Toward the front of a crawler's side beam the roof is cut away for a wheel, which leaves two walls as a fork. Side loads on the wheel try to bend them. This part, one on each wall, ties wall, roof and guide rail together just behind the opening.

- Datum: wheel centre height and beam middle.
- Wall at 92 mm; roof underside at +109; inside bend of radius 18.
- Lower rail: top face at -35.5, reaching 34 mm in from the wall.
- Upper rail: its end butts on the part's front face, 72 to 92 mm out, from +35.5 to +47.5.
- A spring 140 mm in diameter, axis at +28, is slid through lengthwise at assembly and moves 25 mm in service.
- Load: 10 kN sideways on the wheel, 288 mm ahead, from either side. One wall takes all of it, as the wheel's slide blocks have 0.5 mm of play at each wall and can only push.
- Yearly need: 400.

The spring fills most of the beam, so the part has to wrap round it: half a portal, from the rail up the wall and in under the roof. It is laser-cut from 12 mm S355 and welded along all three sides.

An arc of radius 76 about the spring's axis leaves 6 mm all round for sliding the spring in. That fixes the narrow places: 16 mm against the wall, and 9 mm at the upper arm's tip under the roof. There the welds make rib and beam work as one section.

The foot is 34 wide, the full width of the rail. The upper arm reaches in to 25 mm from the middle, which gives 49 mm of weld under the roof. The corner is cut 18 x 18 to clear the bend. The stress under the side load depends on walls, rails and ribs together, so it has to be proved on a finished fork.

The part in CadQuery (millimetres):

```python
"""Fork rib. Half a portal round the recoil spring, from the lower rail to the beam's top; drawn about the wheels' centre line."""

import cadquery as cq

AXLE_Z = 268
BEAM_W, BEAM_T, BEAM_R = 200, 8, 18
BEAM_TOP = 385
BEAM_FRONT = -808
INSIDE = BEAM_W / 2 - BEAM_T
REACTION_Y = -211
LOWER_RAIL = [(25, BEAM_FRONT), (34, -620), (34, -450), (12, REACTION_Y)]  # width at y
RIB_T, RIB_R, RIB_TIP = 12, 76, 25
BLOCK_H = 70
GUIDE_PLAY = 0.5
GUIDE_Z = BLOCK_H / 2 + GUIDE_PLAY
TENSION_RISE = 28

foot, top = INSIDE - LOWER_RAIL[1][0], BEAM_TOP - BEAM_T - AXLE_Z
spring_space = cq.Workplane("XY").moveTo(0, TENSION_RISE).circle(RIB_R).extrude(RIB_T)
rib = (
    cq.Workplane("XY")
    .polyline([
        (foot, -GUIDE_Z),
        (INSIDE, -GUIDE_Z),
        (INSIDE, top - BEAM_R),
        (INSIDE - BEAM_R, top),
        (RIB_TIP, top),
        (RIB_TIP, TENSION_RISE),
        (foot, TENSION_RISE),
    ])
    .close()
    .extrude(RIB_T)
    .cut(spring_space)
)

result = rib
```
